The open ends of a pleated filter pack have to be closed so that no smoke slips round them, at the front and the rear of every cartridge: 40,000 seals a year. From the inner face of the end wall, which is 163.6 wide, the pleats begin at 1.5 mm; they are 0.4 mm media in 68 legs at 2.43 pitch, 16 high and 163.2 wide. The space is 17 high, between the frame's flange, which reaches 6.8 mm in, and a 0.5 mm felt scrim. Under the scrim lies a solid ledge on the carbon layer, which reaches 5 mm in. The frame has gaps: a 0.2 mm seam in the middle of its rear wall, and open corners in the flange, about 2.5 mm across. The pressure across the pack is at most 450 Pa.

Sixty-seven narrow gaps cannot be closed by a cut gasket, but a liquid fills them all. Polyurethane is poured in with the cartridge standing on the end to be sealed. The frame's wall is then the floor of the pool, and flange and ledge are its sides. The rear seam and the flange's open corners are taped over from outside first, or the resin runs out there.

The resin is 4 mm deep. The first 1.5 mm runs under the pleat ends and joins them to the wall, and the next 2.5 mm buries the media. At 4 mm the pool stays within the 5 mm ledge. The scrim can still soak resin up past the last 1 mm and on to the nearest carbon, so a first cartridge must be cut open to see how far it creeps.

Each end takes about 163 × 17 × 4 mm less the media, or 10 cm³. Strength is no issue: 450 Pa on the pack is 12 N, spread over two bonds of some 2,700 mm² each.

The part in FreeCAD (millimetres):

```python
"""Pleat potting. Embeds the pleats' open ends, between the frame's flange and the carbon layer's ledge.

The origin is in the middle of the pack's space, with the flange above and the ledge below.
This is the front end: the inner face of its wall is at y = -81.8.
"""

import FreeCAD as App
import Part
from FreeCAD import Vector

FRAME_W = 166.6
FRAME_H = 29
FRAME_R = 4
FRAME_T = 1.5
FRAME_IN = FRAME_W - 2 * FRAME_T
SEAM = 0.2  # glue line at the end pleats
SCRIM_T = 0.5
COMB_H = 9.5
POTTING_H = FRAME_H - FRAME_T - COMB_H - 2 * SCRIM_T
POTTING_T = 4
PLEAT_DIP = 2.5
PACK_W, PACK_L, PACK_H = FRAME_IN - 2 * SEAM, FRAME_IN - 2 * (POTTING_T - PLEAT_DIP), POTTING_H - 1
MEDIA_T, PLEAT_LEGS = 0.4, 68
PLEAT_PITCH = (PACK_W - MEDIA_T) / (PLEAT_LEGS - 1)
PLEAT_R = (PLEAT_PITCH - MEDIA_T) / 2
PLEAT_LEG = PACK_H - 2 * (PLEAT_R + MEDIA_T)


def make_media_side(offset):
    """One side of the folded media, as edges from the first leg's top to the last leg's top."""
    y = -PACK_L / 2
    edges = []
    for i in range(PLEAT_LEGS):
        side = 1 if i % 2 == 0 else -1  # even legs run down, odd legs run up
        mid = (i - (PLEAT_LEGS - 1) / 2) * PLEAT_PITCH
        x = mid + side * offset
        z = -side * PLEAT_LEG / 2
        end = Vector(x, y, z)
        edges.append(Part.LineSegment(Vector(x, y, -z), end).toShape())
        if i < PLEAT_LEGS - 1:
            r = PLEAT_PITCH / 2 - side * offset
            crest = Vector(mid + PLEAT_PITCH / 2, y, z - side * r)
            edges.append(Part.Arc(end, crest, Vector(x + 2 * r, y, z)).toShape())
    return edges


def make_media_end(x):
    """The media's cut end, across the top of an end leg."""
    return Part.LineSegment(Vector(x - MEDIA_T / 2, -PACK_L / 2, PLEAT_LEG / 2),
                            Vector(x + MEDIA_T / 2, -PACK_L / 2, PLEAT_LEG / 2)).toShape()


def make_hepa_filter():
    """Pleats along y; both end legs are glued flat to the frame's walls."""
    end_x = (PACK_W - MEDIA_T) / 2
    edges = make_media_side(-MEDIA_T / 2)
    edges.append(make_media_end(end_x))
    edges.extend(reversed(make_media_side(MEDIA_T / 2)))
    edges.append(make_media_end(-end_x))
    return Part.Face(Part.Wire(edges)).extrude(Vector(0, PACK_L, 0))


potting = Part.makeBox(FRAME_IN, FRAME_IN, POTTING_H, Vector(-FRAME_IN / 2, -FRAME_IN / 2, -POTTING_H / 2))
potting = potting.makeFillet(FRAME_R - FRAME_T, [e for e in potting.Edges if e.BoundBox.ZLength > POTTING_H / 2])
potting = potting.makeFillet(FRAME_T, [e for e in potting.Edges if e.CenterOfMass.z > POTTING_H / 2 - 0.001])
potting = potting.common(Part.makeBox(PACK_W - MEDIA_T, 2 * POTTING_T, FRAME_H,
                                      Vector(-(PACK_W - MEDIA_T) / 2, -FRAME_IN / 2 - POTTING_T, -FRAME_H / 2)))
potting = potting.cut(make_hepa_filter())

result = potting
Part.show(result)
```
